Each finger of a robot's claw swings on two parallel bars. This one is also the lever that drives the finger. Datum: its pivot, with x toward the fingertip.

- Pivot: a 6 mm shoulder screw between two plates 20 mm apart.
- Fingertip: a 5 mm pin at (120, 0), in a fork 12.3 mm wide. It grips up to 88 mm past the pin.
- Drive: a 5 mm pin, 42 mm from the pivot and 108.5 degrees below the x axis. It runs in the slots of a crosshead, in a fork 12.6 mm wide, and takes up to 1,000 N along the hand.
- The bar swings from −23 to +40.5 degrees. The second bar stays parallel above it; their pin lines are 23 mm apart at 0 degrees and 17.5 mm at +40.5.
- Outdoors, wet, with knocks. Two per claw, 80 a year.

The drive pin works hardest when its lever stands square to the force: 1,000 N × 42 mm = 42 N m at the pivot. I join lever and bar in one piece, so no key or weld has to carry that. It is milled from 7075 plate down to 12 mm, to suit both forks.

The back bows up to 13 mm above the pin line and still clears the second bar at full opening. A 52 mm hollow blends the lever into the bar. At x = 42 the section is 12.5 mm deep with a 3.5 mm hole near its middle. It sees most at full opening, when the fingertip grips with its end. The lever then gives 427 N of grip, which bends the section with 25 N m. The second bar pushes back with 427 N × 88 mm / 17.5 mm = 2,150 N, and with 280 N from the grip itself this bar is pulled with 2,430 N. That pull runs 6.1 mm off the section's middle and adds 15 N m. So 40 N m over 306 mm³ makes 131 MPa, and 2,430 N over 108 mm² another 23: 154 MPa in all, a fraction of what 7075 bears.

At the pivot an 11 mm boss widens the bar to 19.8 mm. That guides it between the plates with 0.1 mm on each side. Pivot and fingertip holes are reamed 0.03 mm over size to turn freely; the drive pin is pressed in. Tumbling and anodising finish it.

The part in CadQuery (millimetres):

```python
"""Inner bar."""

from math import acos, atan2, cos, degrees, hypot, radians, sin
import cadquery as cq

SLIP_FIT = 0.03


def polar(r, angle, about=(0, 0)):
    return about[0] + r * cos(radians(angle)), about[1] + r * sin(radians(angle))


def tangents(circles):
    """The straight runs round circles (x, y, r) taken anticlockwise; a negative r is a hollow turn."""
    runs = []
    for (x0, y0, r0), (x1, y1, r1) in zip(circles, circles[1:] + circles[:1]):
        normal = degrees(atan2(y1 - y0, x1 - x0) - acos((r0 - r1) / hypot(x1 - x0, y1 - y0)))
        runs.append((polar(r0, normal, (x0, y0)), polar(r1, normal, (x1, y1)), normal))
    return runs


def wrap(circles):
    """The outline that runs round these circles."""
    runs = tangents(circles)
    outline = cq.Workplane("XY").moveTo(*runs[-1][1])
    for (x, y, r), (_, _, a0), (leave, end, a1) in zip(circles, runs[-1:] + runs[:-1], runs):
        sweep_angle = (a1 - a0) % 360 if r > 0 else -((a0 - a1) % 360)
        outline = outline.threePointArc(polar(r, a0 + sweep_angle / 2, (x, y)), leave).lineTo(*end)
    return outline.close()


YOKE_GAP = 20
BAR_LENGTH = 120
BAR_T = 12
PIVOT_D = 6
PIN_D = 5
CRANK = polar(42, -108.5)
BAR_BACK = (BAR_LENGTH / 2, -247, 260)
INNER_BAR = [(0, 0, 6), (*CRANK, 6), (45, -52, -52), (BAR_LENGTH, 0, 6), BAR_BACK]
BAR_HOLES = [(42, 6.3), (60, 7), (78, 6.3), (96, 4.3)]

boss = YOKE_GAP / 2 - 0.1

result = (
    wrap(INNER_BAR)
    .extrude(BAR_T / 2, both=True)
    .union(cq.Workplane("XY").circle(11 / 2).extrude(boss, both=True))
    .faces(">Z")
    .workplane(origin=(0, 0, 0))
    .pushPoints([(0, 0)])
    .hole(PIVOT_D + SLIP_FIT)
    .pushPoints([(BAR_LENGTH, 0)])
    .hole(PIN_D + SLIP_FIT)
    .pushPoints(BAR_HOLES)
    .hole(3.5)
    .pushPoints([CRANK])
    .hole(PIN_D)
)
```
